Sound from a small loudspeaker should leave through the grille and not spread inside the case. Design the seal between speaker and cover; all diameters share the speaker's axis.

- Speaker rim: 28 mm outside, 24 inside, with a moving cone within.
- A plastic ring surrounds the speaker, level with its face, 31.6 mm outside.
- The cover's inner face ends up 2 mm away. Its grille holes lie within 23.6 mm.
- The seal should also keep the speaker in its seat, yet allow it to be changed.
- It must take up tolerances of a few tenths without pushing hard on a thin plastic cover.
- One per robot, 1,500 robots a year, used indoors.

Soft closed-cell foam seals with little force and follows uneven faces. It is die-cut from 3 mm self-adhesive sheet, and closing the cover squeezes it to 2 mm, by a third. A few tenths of error still leave it compressed.

The outside is 31.6 mm, level with the plastic ring. The bore is 25 mm: wider than the grille's 23.6, so it covers no hole, and 0.5 mm a side clear of the cone's edge.

Between those diameters the adhesive grips the speaker's rim and the ring around it alike. That bridges the joint between them and holds the speaker in its seat, with no wet glue or clip. Peeling the foam off frees the speaker; a new gasket goes on with the new one.

CAD program (build123d, mm):

```python
"""Speaker gasket."""

from build123d import *

RING_D = 31.6
GASKET_BORE = 25
GASKET_T = 3
d = RING_D
bore = GASKET_BORE
t = GASKET_T

with BuildPart() as disc:
    with BuildSketch():
        Circle(d / 2)
        if bore:
            Circle(bore / 2, mode=Mode.SUBTRACT)
    extrude(amount=t)

result = disc.part
```
